Our motor's encoder lead, 6 mm across, rises out of an 8 mm hole in the cover's flat top. I need the seal round it, good for IP55.

A rigid clamp slides down the lead and is screwed flat onto the cover. Heights start at that face. The clamp's inside is 9.6 mm across at the bottom and narrows evenly to 9.0 at 6.7. From there it closes to 7.6 at 7.4 and stays about that wide to the clamp's top at 9.4. The clamp does the squeezing; there is no other fastening, and no adhesive.

Fitters tug this lead, so the seal should also grip the jacket. Surroundings: oil mist, splashes, up to 100 °C. One per motor, 50,000 motors a year.

Only the clamp's screws provide force, so the bush is a slightly oversized plug for the clamp's cone. It is 10.2 mm across at the foot and 9.6 at height 6.7, which is 0.3 mm more than the cone all round, and its foot starts 0.3 mm below the cover's face. Tightening the clamp presses it down onto the rim of the 8 mm hole and inward onto the lead.

The bore is 6 mm, equal to the jacket, so the bush slides along the lead easily and grips only when squeezed. Above the cone a narrower neck fills the clamp's outlet and ends 0.5 mm below its top. There it supports the lead where it bends.

Nitrile suits the oil and the temperature. The shape narrows from foot to neck, so it is pressed in a simple mould parted on the foot and comes out without side slides.

CAD program (build123d, mm):

```python
"""Encoder bush. The clamp's cone squeezes it round the lead and onto the cover."""

import math
from build123d import *

SEAL_SQUEEZE = 0.3
ENCODER_LEAD_D = 6
CLAMP_H = 9.4
BUSH_D = 9
BUSH_H = 7.4
BUSH_NECK_D = 7.6


def outline(corners, plane=Plane.XY):
    """A face from its corners (x, y), or (x, y, radius) where they are rounded."""
    points = [Vector(c[0], c[1]) for c in corners]
    runs = [rounded_corner(points[k - 1], points[k], points[(k + 1) % len(points)], c[2]) if len(c) == 3 else [points[k]] for k, c in enumerate(corners)]
    with BuildSketch(plane) as face:
        with BuildLine():
            for run, following in zip(runs, runs[1:] + runs[:1]):
                if len(run) == 3:
                    ThreePointArc(*run)
                if (following[0] - run[-1]).length > 1e-6:
                    Line(run[-1], following[0])
        make_face()
    return face.sketch


def rounded_corner(before, corner, after, radius):
    """Start, middle and end of the arc that rounds a corner."""
    back, ahead = (before - corner).normalized(), (after - corner).normalized()
    half = math.acos(back.dot(ahead)) / 2
    reach, rise = radius / math.tan(half), radius / math.sin(half) - radius
    return [corner + back * reach, corner + (back + ahead).normalized() * rise, corner + ahead * reach]


def half_section(*corners):
    """The half section (radius, z) of a round feature."""
    return outline(corners, Plane.XZ)


bush, neck = BUSH_D / 2 + SEAL_SQUEEZE, BUSH_NECK_D / 2
with BuildPart() as seal:
    revolve(half_section((0, -SEAL_SQUEEZE), (bush + 0.3, -SEAL_SQUEEZE), (bush, BUSH_H - 0.7), (neck + 0.1, BUSH_H + 0.1), (neck, CLAMP_H - 0.5), (0, CLAMP_H - 0.5)), Axis.Z)
    Hole(ENCODER_LEAD_D / 2)

result = seal.part
```
